Each drive wheel of an indoor robot hangs on an arm that swings 5° up and down. Please design the pin it swings on. The arm has two plain bushes, bore 10.03 to 10.08 mm once pressed in, centred 15 mm either side of the arm's middle. A steel bracket holds the pin in two ears with reamed 10 mm holes; their inner faces are at ±19.5 mm from that middle and their outer faces at ±22.5 mm. Each bush loads the pin with up to 400 N, from wheel load and drive force together. Floors are mopped, so expect damp. The pin must come out for service without a press. There is free room for 10 mm outside each ear. Quantity: 7,200 a year.

A plain pin held by a clip at each end comes out with a screwdriver, and needs no head or thread.

At 9.96 mm it slides through the reamed ears and leaves 0.07 to 0.12 mm of play in the bushes. The load acts 6 mm from the ear's middle: 400 × 6 = 2,400 N·mm, or about 25 MPa in bending. Strength is no issue; the bushes set the diameter.

Stainless 303 turns cleanly and resists damp without plating, which would shift the running fit.

The grooves are 8 mm across and 1.1 mm wide for standard size 8 retaining clips. They start 23 mm from the middle, 0.5 mm outside the ears, so the clips go on freely and the grooves lie outside the loaded length. The pin is 53 mm long, which leaves a 2.4 mm collar beyond each groove. Both ends have 0.5 mm chamfers to lead it through the bushes.

The model, in build123d:

```python
"""Pivot pin."""

from build123d import *

SIDES = (1, -1)
PIN_D = 10
PIN_PLAY = 0.04
PIN_HALF, CLIP_X, CLIP_GROOVE = 26.5, 23, (8, 1.1)  # groove for a DIN 6799 size 8 clip
CHAMFER = 0.5
CUT = Mode.SUBTRACT

groove_d, groove_w = CLIP_GROOVE
with BuildPart() as part:
    Cylinder((PIN_D - PIN_PLAY) / 2, 2 * PIN_HALF)
    chamfer(part.edges().filter_by(GeomType.CIRCLE), CHAMFER)
    for side in SIDES:
        with BuildSketch(Plane.XY.offset(side * CLIP_X)):
            Circle(PIN_D)
            Circle(groove_d / 2, mode=CUT)
        extrude(amount=side * groove_w, mode=CUT)

result = part.part
```
